A quadcopter carries each motor on an arm from its centre. Datum: the aircraft's centre, x outward along the arm.

- Motor: shaft at x = 140, 30.5 mm across, held from below by four M3 screws on a 19 mm circle, at 45 degrees to the arm. A 4 mm screw head under the shaft turns with it and dips 1.5 mm below the motor's face.
- Root: clamped between two plates that end at x = 41.5, by M3 screws at 21.6 and 36.5, which must also locate it.
- The aircraft's middle plane runs through the datum at -45 degrees; the neighbouring arm lies beyond it and should share sideways blows.
- A 5.7 mm screw head stands at (27.2, -11.7).
- A 20 mm strap crosses the centre between front and rear arms, square to the middle plane.
- Three 1.8 mm wires run along the top.
- Load: 13 N upward at the shaft.
- One design for all four corners; 8,000 a year.

One outline must serve left and right, so the arm is flat and can be turned over. I rout it from 5 mm woven carbon-fibre epoxy with half its fibres along the arm, which gives about 50 GPa. The neck is 10 mm wide; at its inner end, 94 mm from the shaft, 13 N gives 1.22 N m and 29 MPa. It bends 0.7 mm and tilts the motor 0.6 degrees, and with some 50 g of motor and propeller on its end the arm swings at about 95 Hz. Phenolic laminate, at 7 GPa, would be too soft to fly: it would bend about 5 mm, full thrust would tilt the motor 4.5 degrees, and the arm would swing at about 35 Hz, where the flight controller is still correcting. Carbon conducts and its cut edges are sharp, so they are sanded round to spare the wires' insulation.

The root widens to 13 mm, which leaves 5 mm beside the outer screw hole; the inner one keeps 3.2 mm to the nearest edge. Those holes are 3.05 mm, so the screws act as dowels. A foot reaches to the middle plane, 0.02 mm short of it, and butts on the neighbour's; a hollow takes it round the screw head. Its straight edge stays 10.5 mm from the centre, clear of the strap.

At the motor, four lobes surround the 3.2 mm holes, and a 7 mm hole clears the turning screw head. The nose ends 17 mm beyond the shaft, 1.75 mm past the motor, so a knock on the arm's end meets it before the motor. It has a small slot.

The part in FreeCAD (millimetres):

```python
"""Arm. Along +x from the frame's centre. Its foot reaches to the aircraft's middle plane, round the head of the rear post's screw."""

import math
import FreeCAD as App
import Part
from FreeCAD import Vector

MOTOR_REACH = 140  # half the diagonal
ARM_T = 5  # woven carbon-fibre epoxy, half its fibres along x
ARM_W, ROOT_W = 10, 13
ARM_BOLT = 36.5  # outer root screw, along the arm
STACK = 30.5  # M3 board pattern; its screws are also the inner root screws
M3_CLEAR = 3.2
M3_CLOSE = 3.05  # in arms and main plate, so that the root screws are the arms' dowels
ROOT_GAP = 21  # between the front and the rear pair of arm roots, for the strap
TOE_X, TOE_R, ROOT_PLAY = 28, 2.5, 0.04  # the two roots of a pair butt on each other along the middle
LOBE_R, NOSE_AT, NOSE_R, SHAFT_RELIEF = 4.2, 12, 5, 7  # motor pad
REAR_POST = (27.5, 11)
MOTOR_PCD = 19  # standard foot: four M3 on 19


def turned(x, y, angle):
    c, s = math.cos(math.radians(angle)), math.sin(math.radians(angle))
    return x * c - y * s, x * s + y * c


def outline(rounds):
    """A face bounded, anticlockwise, by arcs (x, y, r) and the tangents between them; a negative r is a hollow."""
    normals = []
    for (x0, y0, r0), (x1, y1, r1) in zip(rounds, rounds[1:] + rounds[:1]):
        angle = math.atan2(y1 - y0, x1 - x0) - math.acos((r0 - r1) / math.hypot(x1 - x0, y1 - y0))
        normals.append(Vector(math.cos(angle), math.sin(angle), 0))
    edges = []
    for k, (x, y, r) in enumerate(rounds):
        before, after, (x1, y1, r1) = normals[k - 1], normals[k], rounds[(k + 1) % len(rounds)]
        centre, middle = Vector(x, y, 0), (before + after).normalize()  # each arc turns less than 180 degrees
        start, end = centre + before * r, centre + after * r
        edges += [Part.Arc(start, centre + middle * r, end).toShape(),
                  Part.LineSegment(end, Vector(x1, y1, 0) + after * r1).toShape()]
    return Part.Face(Part.Wire(edges))


def slot(x, length, width):
    """A face, rounded at both ends, along y and centred on (x, 0)."""
    r, h = width / 2, (length - width) / 2
    a, b, c, d = Vector(x + r, -h, 0), Vector(x + r, h, 0), Vector(x - r, h, 0), Vector(x - r, -h, 0)
    return Part.Face(Part.Wire([
        Part.LineSegment(a, b).toShape(),
        Part.Arc(b, Vector(x, h + r, 0), c).toShape(),
        Part.LineSegment(c, d).toShape(),
        Part.Arc(d, Vector(x, -h - r, 0), a).toShape(),
    ]))


def hole(x, y, r):
    return Part.makeCylinder(r, ARM_T + 2, Vector(x, y, -1))


lobe, heel = MOTOR_PCD / 2 * math.sqrt(0.5), ROOT_GAP / 2 + 2
side, post = ROOT_W / 2 - 2, turned(*REAR_POST, -45)
flank = [(MOTOR_REACH + lobe, lobe, LOBE_R), (MOTOR_REACH, 14, -5), (MOTOR_REACH - lobe, lobe, LOBE_R),
         (MOTOR_REACH - 19.5, ARM_W / 2 + 12, -12), (46, ARM_W / 2 + 10, -10), (38, ROOT_W / 2 - 5, 5)]
foot = [(heel * math.sqrt(2) + side, side, 2), (*turned(heel, 2 + ROOT_PLAY / 2, -45), 2),
        (*turned(TOE_X, TOE_R + ROOT_PLAY / 2, -45), TOE_R), (*post, post[1] + ROOT_W / 2)]
arm = outline([(MOTOR_REACH + NOSE_AT, 0, NOSE_R), *flank, *foot, *[(x, -y, r) for x, y, r in reversed(flank)]])
arm = arm.extrude(Vector(0, 0, ARM_T))

cuts = [slot(MOTOR_REACH + NOSE_AT, 4.5, 2.2).translated(Vector(0, 0, -1)).extrude(Vector(0, 0, ARM_T + 2))]
cuts += [hole(x, 0, M3_CLOSE / 2) for x in (STACK * math.sqrt(0.5), ARM_BOLT)]
cuts.append(hole(MOTOR_REACH, 0, SHAFT_RELIEF / 2))
for angle in (45, 135, 225, 315):
    x, y = turned(MOTOR_PCD / 2, 0, angle)
    cuts.append(hole(MOTOR_REACH + x, y, M3_CLEAR / 2))

result = arm.cut(cuts)
Part.show(result)
```
